At the lower end of a drone motor's shaft, this part clamps the bearing inner rings upward and keeps the rotor on under a pull of 800 N. Counting down from the lower face of the inner ring (25 mm outside), a circlip fills the first 1.2 mm and reaches about 11 to 12 mm from the axis, its lugs 13.5 mm; the 20 mm shaft ends at 2.8 mm, with three M4 threads on a 13 mm circle, each screw pulling about 3.1 kN. The ring stack may be 0.33 mm short or 0.09 mm long, the room ends 8 mm down, rinse water and spray reach it, and 40,000 are needed a year.

If the cap touched the shaft's end, a short stack would stay loose. So its floor stands 0.5 mm clear, and 0.17 mm remains in the worst case. No shims are needed.

It is a shallow cup, 24 mm across. The rim is 1.9 mm wide and presses on the circlip. Its 20.2 mm recess fits over the shaft's end and centres it. The lugs stand out past the rim, where they can be seen.

The screws bend the floor: 9.4 kN at 4.5 mm from the rim, over the 41 mm screw circle and 3.5 mm of thickness, is roughly 500 MPa, countersinks left out. Aluminium would yield. Heat-treated 42CrMo4 yields at about 750 MPa, so a tightening test must confirm it; dark paint protects it.

Countersinks set the heads 0.3 mm below the face. The whole part ends 6.8 mm below the inner ring. It is turned from bar, then drilled.

The model, in CadQuery:

```python
"""End cap. It stands clear of the shaft's end, and its rim presses the circlip onto the lower inner ring; the face is at z = 0."""

import cadquery as cq

EDGE = 0.25
SHAFT_D = 20
LOWER_BEARING_Z = 8
CLIP_T = 1.2
CLIP_GROOVE_W = 1.3
CLIP_LAND = 1.5
SHAFT_Z = LOWER_BEARING_Z - CLIP_GROOVE_W - CLIP_LAND
CAP_D, CAP_T, CAP_PLAY = 24, 3.5, 0.2
CAP_GAP = 0.5  # to the shaft's end; rings, spacer and collar together may be 0.33 short or 0.09 long
CAP_Z = SHAFT_Z - CAP_GAP - CAP_T
CLIP_Z = LOWER_BEARING_Z - CLIP_T
CAP_SCREW_R = 6.5
SCREW_HEAD = 8
SCREW_RIM = 0.3
SCREW_CLEAR = 4.3
CSK_BORE, HEAD_SINK = 8.2, 0.3
CSK_DEPTH = HEAD_SINK + SCREW_RIM  # the cone begins at the floor of a counterbore

r, pilot, rim = CAP_D / 2, (SHAFT_D + CAP_PLAY) / 2, CLIP_Z - CAP_Z
cap = (
    cq.Workplane("XZ")
    .polyline([(0, 0), (r - EDGE, 0), (r, EDGE), (r, rim), (pilot + EDGE, rim), (pilot, rim - EDGE), (pilot, CAP_T), (0, CAP_T)])
    .close()
    .revolve(360, (0, 0, 0), (0, 1, 0))
)

# For DIN 7991 screws: their heads lie below the face.
cap = (
    cap.faces("<Z").workplane(origin=(0, 0, 0))
    .polarArray(CAP_SCREW_R, 0, 360, 3)
    .circle(CSK_BORE / 2)
    .cutBlind(-CSK_DEPTH)
    .faces("<Z").workplane(offset=-CSK_DEPTH, origin=(0, 0, 0))
    .polarArray(CAP_SCREW_R, 0, 360, 3)
    .cskHole(SCREW_CLEAR, SCREW_HEAD, 90)
)

result = cap
```
